Two parallel plates in a robot's upper arm carry a chain drive between them. They need tying together at two places, 57 and 113 mm from the drive's axis, on the line to the elbow. Design the piece that does it; one design serves both places, 8,000 a year.

The plates' facing sides are 17.25 mm apart. At each place both plates have a 4.02 mm reamed hole on the line, and room for M4 screws on it. The two runs of chain pass 18.3 mm to either side of the line and are 5.9 mm high. Along the line, holes for cover posts leave 23 mm each way from the middle of the piece.

The chain pulls with up to 1.4 kN. Take it that each piece has to pass half of that, 0.7 kN, from one plate to the other along the arm. The arm is closed by covers.

The piece works in shear and against tipping, so it should be long along the arm and narrow across it. I take 9.525 mm flat bar in 6061, sawn to 40 mm, which leaves 3 mm to the post holes at either end. The chain runs 10 mm clear on both sides. Of the outside sizes only the height must be accurate: it is faced to 17.25 mm.

A 3.98 mm reamed hole through the middle grips a 4 mm dowel, which reaches into both plates and takes the shear: 700 N / 12.6 mm² = 56 MPa.

The shear acts at two faces 17.25 mm apart and tips the piece with 12 N m. Two 4.5 mm holes, 30 mm apart, take M4 screws from plate to plate; as a couple they hold that with 0.4 kN each. Inside the covers it needs no finish.

The part in CadQuery (millimetres):

```python
"""Arm spacer."""

import cadquery as cq

PLATE = 6.35
SLIP = 0.04
CLEAR = {2.5: 2.9, 3: 3.4, 4: 4.5}
PIN_D = 4
ELBOW_CHAIN = dict(pitch=6.35, roller=3.3, inside=3.18, height=5.9, wide=8.8, teeth=18, tooth=2.8)  # ANSI 25H
CHAIN_PLAY = 0.5
HINGE_PIN = 12
HINGE_BUSH = (14, 6, 20)
END_PLAY = 0.1
BUSH_WALL = (HINGE_BUSH[0] - HINGE_PIN) / 2
SPAR_GAP = BUSH_WALL + END_PLAY
SPROCKET_Z = SPAR_GAP + PLATE
SPACER, SPACER_SCREWS = (40, 9.525), [(-15, 0), (15, 0)]


def cheek_z(chain):
    """The underside of the upper plate, the cheek; z = 0 lies on the lower plate."""
    return SPROCKET_Z + 2 * CHAIN_PLAY + chain["wide"]


chain = ELBOW_CHAIN

result = (
    cq.Workplane("XY")
    .box(*SPACER, cheek_z(chain), centered=(True, True, False))
    .faces(">Z")
    .workplane(origin=(0, 0, 0))
    .pushPoints(SPACER_SCREWS)
    .hole(CLEAR[4])
    .faces(">Z")
    .workplane(origin=(0, 0, 0))
    .hole(PIN_D - SLIP / 2)
)
```
